Grease of NLGI 2 stays where it is put, so two blades at the bottom of our pump's tank must drive it down through a perforated plate. Design that blade. Two per pump make 600 a year.

Heights count from the underside of the hub that carries the blades, radii from its axis.

- **Hub:** a flat side 40 wide and 40 high at radius 20. The blade stands out from it, centred at height 17, with its leading edge tipped up 35°.
- **Tank neck:** bore of radius 111 round the blade.
- **Perforated plate:** below, with screw heads up to height 0.3 at radius 100.

The hub turns at 35 rpm. Stirring takes up to 30 N m at 0 °C. A scraper shares that, but count on the two blades bearing all of it.

A flat plate is enough here, because the pitch at which it is welded on does the pushing. The blade is laser-cut from S235, and zinc-plated once it is on the hub.

- **Width 46:** at 35° its root covers 40, the full width of the hub's flat. Its lower edge then passes about 2 above the screw heads.
- **Length 84:** the tip reaches radius 104. With its corners rounded to 6, about 6 is left to the neck's wall.
- **Thickness 4:** if each blade takes 15 N m at its middle, radius 62, that is 242 N along the path and 242 / sin 35° = 422 N square to the plate. At the root, 422 × 42 / (46 × 4² / 6) = 144 MPa. Sheet of 3 would reach 257, over the 235 at which this steel yields.

CAD program (FreeCAD, mm):

```python
"""Paddle blade, drawn flat, before it is tipped up 35 degrees.

The origin is the middle of its root, at radius 20 and height 17 on the hub; x runs outward.
"""

import FreeCAD as App
import Part
from FreeCAD import Vector

BLADE_L, BLADE_W, BLADE_T, BLADE_CORNER_R = 84, 46, 4, 6

blade = Part.makeBox(BLADE_L, BLADE_W, BLADE_T, Vector(0, -BLADE_W / 2, -BLADE_T / 2))
corners = [
    e for e in blade.Edges
    if abs(e.CenterOfMass.x - BLADE_L) < 1e-6 and abs(e.BoundBox.ZLength - BLADE_T) < 1e-3
]
blade = blade.makeFillet(BLADE_CORNER_R, corners)

result = blade
Part.show(result)
```
